The arms of a spraying drone fold down by 90°. This is the fixed half of the joint; 12,000 are needed a year.

Datum: the arm's axis above the pivot, x outward, z up.
- Inner arm: eight-sided, 35 mm across flats, corners cut by 9 mm. It ends at x = −24 and has M4 threads at x = −61 and −35, on top and on both sides.
- Pivot: an M5 bolt across the arm at z = −27.
- The moving half hangs on it by a tongue 16 mm wide. Folded, the tongue's flat upper side lies 6 mm above the bolt and reaches in to x = −11.5; there it must stop.
- Open, the moving half's end face, 38.5 mm across, meets this one at x = 23. A union nut draws them together on a stub trapezoidal thread, 42.2 x 4, between x = 9 and 23.
- A plug of 21 x 10 mm must pass through at assembly.
- The rotor lifts with 150 N at x = 392.

Sleeve, fork, thread and stop have to be one piece, so it is moulded, in PA6-GF30 for stiffness. The tool's side halves form the outside with its thread, and a slide enters from each end. Pivot and screw holes are drilled.

The joint must not rock on the arm under 150 x (392 + 48) = 66 N m at the sleeve's middle. The sleeve is 48 mm long but fits closely only on four lands, 10 mm wide, with 0.2 mm of play a side. Four narrow faces are easier to hold in a tool than a whole octagon. Ramps 2 mm long lead the arm in.

A closer fit can't be kept. The arm is an aluminium extrusion, true to about ±0.25 mm across its flats, and the moulding is true to about ±0.1 mm. With 0.03 mm a side, or 0.06 mm in all, many arms would jam, and others would rock. So the lands lie 35.4 mm apart, as 0.4 mm of play covers 0.25 + 0.1 = 0.35 mm. Round them the eight-sided socket starts at 35.6 mm across flats, so that its rounded corners clear the arm's sharp ones. The arm is set in filled epoxy, which hardens in the gap and takes up the play, while the screws hold it. They are drawn up no more than snug: tightened hard across the gap, they would pull the arm off centre and bend the sleeve.

The fork leaves 0.2 mm on each side of the tongue. A 4.5 mm wall behind the tongue's slot stops its heel at 90°; it ends 5 mm below the axis, and plug and leads pass over it. Pockets in the flanks keep the thick fork from sinking as it cools. Two ears with a 3.2 mm cross hole stand on top.

The part in CadQuery (millimetres):

```python
"""Inner hinge."""

import math
import cadquery as cq

INNER_AF = 35
INNER_BEVEL = 9
PIVOT_Z = -27
SLEEVE_AF, SLEEVE_X, FORK_X, SOCKET_END = 42, -72, -26, -24
SLEEVE_SCREWS, CLIP_HOLE, STOP_X = (-61, -35), (4.4, 28.5), -6.6
COLLAR_X = 9
JOINT_X = 23
COLLAR_THREAD, COLLAR_TURNS = 42.2, 4
THREAD_PITCH = 4
GROOVE_DEPTH = 1.4
GROOVE_TIP = 1.7
GROOVE_ANGLE = 30
FIT_LAND, FIT_PLAY, LEAD_IN = 10, 0.2, 2  # parallel lands in the inner hinge: width, play a side (filled with epoxy), ramp at the mouth
TONGUE_W = 16
TONGUE_TOP = -4
STOP_WALL = 4.5
FORK_HALF, FORK_GAP = SLEEVE_AF / 2 + 0.2, TONGUE_W + 0.4
X, Y, Z = cq.Vector(1, 0, 0), cq.Vector(0, 1, 0), cq.Vector(0, 0, 1)


def tan(degrees):
    return math.tan(math.radians(degrees))


def both_sides(half):
    """An outline that is symmetric about its first axis."""
    return [*half, *((x, -y) for x, y in reversed(half) if y)]


def oblong(x0, x1, y0, y1):
    return [(x0, y0), (x1, y0), (x1, y1), (x0, y1)]


def octagon(x0, x1, half, corner):
    return both_sides([(x1, half - corner), (x1 - corner, half), (x0 + corner, half), (x0, half - corner)])


def inset(points, by):
    """The same outline with every side moved inward."""
    ring = [cq.Vector(*p) for p in points]
    hand = math.copysign(1, sum(a.cross(b).z for a, b in zip(ring, ring[1:] + ring[:1])))
    normals = [Z.cross(b - a).normalized() * hand for a, b in zip(ring[-1:] + ring, ring)]
    moved = [p + (m + n) * (by / (1 + m.dot(n))) for p, m, n in zip(ring, normals, normals[1:] + normals[:1])]
    return [(p.x, p.y) for p in moved]


def arm_section(across=INNER_AF):
    half = INNER_AF / 2
    return inset(octagon(-half, half, half, INNER_BEVEL), half - across / 2)


def prism(points, start, end, lean=0, radius=0, plane="XY"):
    """An outline extruded from start to end along the plane's normal, with a draft of lean degrees."""
    if lean < 0:  # drawn from its wider end, which keeps the corners sharp
        spread = abs(end - start) * tan(-lean)
        return prism(inset(points, -spread), end, start, -lean, radius + spread if radius else 0, plane)
    sketch = cq.Sketch().polygon([*points, points[0]])
    if radius:
        sketch = sketch.vertices().fillet(radius)
    return cq.Workplane(plane).workplane(offset=start).placeSketch(sketch).extrude(end - start, taper=lean)


def peg(d, length, at=(0, 0, 0), way=Z, lean=0):
    """A round boss or hole from a point along a direction, with a draft of lean degrees."""
    return cq.Workplane(cq.Plane(at, normal=way)).circle(d / 2).extrude(length, taper=lean)


SLEEVE_SEATS = [(turn, x) for turn in (-90, 0, 90) for x in SLEEVE_SCREWS]


def thread_turn(narrow, wide, width, flank, pitch):
    """One turn of a thread's groove or ridge about z, from the radius at which it has that width to the one at which it is widest."""
    tip, foot = width / 2, width / 2 + abs(wide - narrow) * tan(flank)
    section = cq.Workplane("XZ").polyline([(narrow, -tip), (narrow, tip), (wide, foot), (wide, -foot)]).close()
    return section.sweep(cq.Wire.makeHelix(pitch, pitch, narrow), isFrenet=True)


def hinge_spigot():
    r, end = COLLAR_THREAD / 2, JOINT_X - COLLAR_X
    profile = [(0, -0.4), (r - 1.6, -0.4), (r, 1.2), (r, end - 1.6), (r - 1.6, end), (0, end)]
    spigot = cq.Workplane("XZ").polyline(profile).close().revolve(360, (0, 0, 0), (0, 1, 0))
    turn = thread_turn(r - GROOVE_DEPTH, r + 0.3, GROOVE_TIP, GROOVE_ANGLE / 2, THREAD_PITCH)
    start = THREAD_PITCH / 2 - 0.12  # the flanks bear on the side that draws the joint shut
    for k in range(-1, COLLAR_TURNS):
        spigot = spigot.cut(turn.translate((0, 0, start + k * THREAD_PITCH)))
    return spigot


def hinge_socket():
    """The room for the inner arm, which bears on a land on each flat, and under it for the tongue's heel."""
    face = INNER_AF / 2 + FIT_PLAY
    land = [(SOCKET_END, face), (SLEEVE_X + LEAD_IN, face), (SLEEVE_X, face + 0.7), (SOCKET_END, face + 0.7)]
    room = prism(arm_section(INNER_AF + 2 * FIT_PLAY + 0.2), SOCKET_END, SLEEVE_X, -0.5, 1.6, "YZ")  # its rounded corners clear the arm's
    for k in range(4):
        room = room.cut(prism(land, -FIT_LAND / 2, FIT_LAND / 2, plane="XZ").rotate((0, 0, 0), (1, 0, 0), 90 * k))
    return (
        room
        .union(peg(33.8, STOP_X - STOP_WALL - SOCKET_END, (SOCKET_END, 0, 0), X, 0.6))
        .union(prism(oblong(-FORK_GAP / 2, FORK_GAP / 2, -40, -SLEEVE_AF / 2 - 0.1), STOP_X, SLEEVE_X, -0.5, plane="YZ"))
    )


def hinge_mouth():
    """The way of the leads over the wall that stops the heel, the slot for the tongue, and the gap between the ears."""
    return (
        peg(34.3, JOINT_X - STOP_X + STOP_WALL, (JOINT_X, 0, 0), -X, 0.8)
        .cut(prism(oblong(-20, 20, -20, TONGUE_TOP - 1), STOP_X - STOP_WALL, STOP_X, 2, plane="YZ"))
        .union(prism(oblong(-FORK_GAP / 2, FORK_GAP / 2, -40, -10), STOP_X, JOINT_X, -0.5, plane="YZ"))
        .union(prism(oblong(-14.5, 14.5, SLEEVE_AF / 2 + 0.6, 40), -13, JOINT_X, -0.5, plane="YZ"))
    )


drilled = True

half = SLEEVE_AF / 2
flat = half - INNER_BEVEL - 2
section = [(0, half), (flat, half - 0.2), (half, flat), (half, -flat), (flat, 0.2 - half), (0, -half)]
section += [(-y, z) for y, z in section[-2:0:-1]]
fork = [(FORK_X, PIVOT_Z - 7), (3.5, PIVOT_Z - 7), (COLLAR_X - 0.6, PIVOT_Z), (COLLAR_X - 0.6, -6), (FORK_X, -6)]
ear = [(-12, 8), (COLLAR_X - 0.6, 8), (COLLAR_X - 0.6, 33), (0, 33)]
pockets = [  # floor, outline
    (11.5, [(-23, -31.5), (-5.8, -31.5), (-6.6, -28.3), (-23, -26)]), (11.5, [(-23, -24), (-6.6, -26.3), (-5.8, -22.1), (-23, -18.1)]),
    (17.5, [(-23, -16.2), (-5.7, -20.2), (-5.7, -8.5), (-23, -8.5)]), (11.8, [(-22.5, -15.9), (-6.1, -19.7), (-6.1, -13.7), (-22.5, -13.7)]),
    (17.5, [(-4, -21.6), (6.3, -23.9), (6.3, -8.5), (-4, -8.5)]), (12.5, [(-3.6, -21.3), (5.9, -23.4), (5.9, -14), (-3.6, -14)]),
    (15, [(-6, 12), (5.5, 12), (5.5, 22), (-1.5, 22)]), (10.5, [(-3.6, 15.3), (5, 15.3), (5, 18.6), (-2, 18.6)]),
]
spigot = hinge_spigot().rotate((0, 0, 0), (0, 1, 0), 90).translate((COLLAR_X, 0, 0))

hinge = prism(section, SLEEVE_X, COLLAR_X - 0.4, plane="YZ")
for side in (-1, 1):
    hinge = hinge.union(prism(fork, 0, side * FORK_HALF, 1, 3, "XZ"))
    hinge = hinge.union(prism(ear, 0, side * (half - 2), 1, 3.5, "XZ"))
hinge = hinge.union(peg(16, 1.2, (sum(SLEEVE_SCREWS) / 2, 0, half - 0.4), lean=20))
hinge = hinge.union(spigot)
hinge = hinge.cut(hinge_socket()).cut(hinge_mouth())
for side in (-1, 1):
    for floor, pocket in pockets:
        hinge = hinge.cut(prism(pocket, side * (half + 1), side * floor, 1, 0.8, "XZ"))
    hinge = hinge.cut(peg(4.9, 14, (0, side * FORK_HALF, PIVOT_Z), Y * -side, 0.6))
if drilled:
    hinge = hinge.cut(peg(5.1, 50, (0, -25, PIVOT_Z), Y))
    hinge = hinge.cut(peg(3.2, 50, (CLIP_HOLE[0], -25, CLIP_HOLE[1]), Y))
    for turn, x in SLEEVE_SEATS:
        hinge = hinge.cut(peg(4.3, 5, (x, 0, half), -Z).rotate((0, 0, 0), (1, 0, 0), turn))

result = hinge
```
